- Job: the upright cylindrical wall of a compressed-air receiver.
- Capacity: at least 145 litres between its ends. Mass: at most 55 kg.
- Ends: each meets a dished head of 450 mm outside and 442 mm inside diameter, edge to edge. The heads' rims may stand up to 1,250 mm apart.
- Ports: two sockets with 63 mm round spigots enter on one upright line, centred 272.5 and 812.5 mm above the lower end. They need about 0.3 mm of play a side.
- Load: 11 bar in service, 16.5 bar at test. Each head pulls on its end with 169 kN at 11 bar.
- Rust: after losing 1 mm of wall it must stay under a third of its yield at 11 bar.
- Surroundings: damp air outside, oily water inside, -20 to +100 °C.
- Quantity: 1,500 a year.

Rust sets the wall. In P355 a third of yield is 118 MPa. A 4 mm wall has 3 mm left, and 1.1 x 446 / (2 x 3) = 82 MPa. A 3 mm wall would have 2 mm left and reach 123 MPa. A 5 mm wall would weigh about 60 kg, over the limit.

The length of 1,085 mm holds 166 litres and puts the ports equally far from both ends. The outside and bore match the heads, so the edges butt without a step.

The plate is laser cut flat with its ports, rolled, welded along one seam and rolled again to round it. The seam lies opposite the ports, as far from the openings as it can be. Each hole is 63.6 mm high but cut 64.2 mm wide, because rolling closes its inner edge. The ends stay square, as the bevel for the girth weld is on the heads.

CAD program (build123d, mm):

```python
"""Shell. The lengthwise seam lies at -x, the ports at +x."""

from build123d import *

RADIUS = 225
WALL = 4  # 61 MPa of hoop stress at 11 bar
SHELL_H = 1085
SIDE = {"thread": 47.8, "pitch": 2.309, "d": 57, "length": 32,
        "spigot": 63, "inset": 12, "bevel": 0.5}  # G1 1/2 inlet and outlet; room for a fillet inside the shell
HOLE_PLAY = 0.6
PORT_SPACING = 540
BORE_R = RADIUS - WALL
MEAN_R = RADIUS - WALL / 2
PORT_D = SIDE["spigot"] + HOLE_PLAY
PORT_W = PORT_D * MEAN_R / BORE_R  # cut wide, as rolling closes the inner edge
PORT_Z = [(SHELL_H + side * PORT_SPACING) / 2 for side in (-1, 1)]

with BuildPart() as shell:
    with BuildSketch():
        Circle(RADIUS)
        Circle(BORE_R, mode=Mode.SUBTRACT)
    extrude(amount=SHELL_H)
    with BuildSketch(Plane.YZ):
        with Locations([(0, z) for z in PORT_Z]):
            SlotOverall(PORT_W, PORT_D)
    extrude(amount=RADIUS + WALL, mode=Mode.SUBTRACT)

result = shell.part
```
